Four supply and data wires run through the middle of a robot joint, inside a motor shaft that spins at 3,100 rpm. Design the tube that shields them. It turns slowly with the joint's output and also carries the magnet ring that reads the output's angle.

From the output end, z = 0:
- z = 0 to 5: bonded into a disc of 9 mm bore.
- The motor shaft's bore is 11.5 mm.
- z = 119.5 to 123.5: a ball bearing of 10 mm bore, which fixes only the radial position.
- z = 133.3 to 137.3: the magnet ring, bore 9, with an M2 set screw at z = 135.9. A shim 0.5 thick goes under it to set its air gap.

The wires pass a rubber bush of 5 mm bore at each end and twist by 175° each way. The bush at z = 0 is bonded into the tube and is made for a 6.5 mm hole; the other sits in a fixed circuit board just past the tube's far end. They must not chafe. The load is only their twist and the bearing's drag.

The tube has to fit between a bundle of wires and a fast shaft, so the wall must be thin and true. I turn it from drawn 304 tube, which doesn't rust and hardly disturbs the magnet ring.

The outside is 10.5, which leaves 0.5 all round to the spinning shaft. The bore is 6.5, which fits the bush at z = 0 and is wider than the bushes' own bores, so the wires lie loose, and its ends are chamfered.

Past the disc's seat, each step falls toward the far end, so that the other neighbours slide on from there. The bearing's journal is 9.99 across and begins at z = 118.5, 1 mm before the bearing, so the tube can float lengthwise. At z = 132.8 a shoulder squares the shim and the magnet ring on a seat of 8.98.

A flat, 4.2 from the axis, takes the set screw. The ring then can't turn, and the screw's burr doesn't spoil the seat. It still leaves 0.95 of wall.

The model, in OpenSCAD:

```openscad
// Large wire tube.

$fn = 96;
eps = 0.01;

SLIP = 0.04;
TIGHT = 0.02;
RECESS = 5;  // depth of a side port's pilot for the neighbour's flange
READER_BOARD = 1;
TUBE_D = 10.5;  // wire tube
TUBE_BORE = 6.5;
TUBE_END_D = 9;
TUBE_FLAT = 4.2;  // its flat for the encoder's screw is from the axis
TUBE_BEARING = [10, 15, 4];  // 6700ZZ in the motor shaft's tail: it centres the wire tube beside the encoder
DISC_LENGTH = 5;
TUBE_BEARING_Z = 4;
READER_SPACER = 15;
READER_CHIP = 0.9;
AIR_GAP = 0.4;
READER_SHIM = [3, 6, 0.5];  // DIN 988, picked from 0.1 to 0.9
RING_SHIM = [TUBE_END_D, 15, 0.5];
READER_Z = READER_SHIM[2] + READER_SPACER;
OUTPUT_RING_Z = READER_Z + READER_BOARD + READER_CHIP + AIR_GAP;
OUTPUT_HUB = [16, 4, 2.6];
RING_SEAT = RING_SHIM[2] + OUTPUT_HUB[1];
TUBE_JOURNAL = OUTPUT_RING_Z + OUTPUT_HUB[1] - TUBE_BEARING_Z + 1;  // it floats in its bearing, with its shoulder 1 clear

// Sizes of the joint module. Z runs from the output to the cap, and the origin is where it crosses the side port's axis.
out = -72;
top = 80.5;
face = out - RECESS;
deck = top - 42;  // upper face of the rear plate
tube = deck + OUTPUT_RING_Z + OUTPUT_HUB[1] - face;

// Point at a distance from a corner towards its neighbour
function towards(corner, neighbour, distance) =
    corner + (neighbour - corner) / norm(neighbour - corner) * distance;

// Corners [radius, z] of a turned profile that is given as [diameter, z] or [diameter, z, chamfer].
function outline(profile) =
    let (n = len(profile), corners = [for (p = profile) [p[0] / 2, p[1]]])
    [for (k = [0 : n - 1])
        each len(profile[k]) > 2
            ? [for (j = [(k + n - 1) % n, (k + 1) % n]) towards(corners[k], corners[j], profile[k][2])]
            : [corners[k]]];

bonded = TUBE_END_D - SLIP;
journal = TUBE_BEARING[0] - TIGHT / 2;
seat = TUBE_END_D - TIGHT;
shoulder = tube - RING_SEAT;

wire_tube_profile = [
    [TUBE_BORE, 0, 0.3],
    [bonded, 0, 0.3],
    [bonded, DISC_LENGTH],
    [TUBE_D, DISC_LENGTH],
    [TUBE_D, tube - TUBE_JOURNAL],
    [journal, tube - TUBE_JOURNAL],
    [journal, shoulder],
    [seat, shoulder],
    [seat, tube, 0.3],
    [TUBE_BORE, tube, 0.3]
];

difference() {
    rotate_extrude()
        polygon(outline(wire_tube_profile));
    translate([TUBE_FLAT, -TUBE_END_D / 2, tube - OUTPUT_HUB[1]])
        cube([2, TUBE_END_D, OUTPUT_HUB[1] + eps]);
}
```
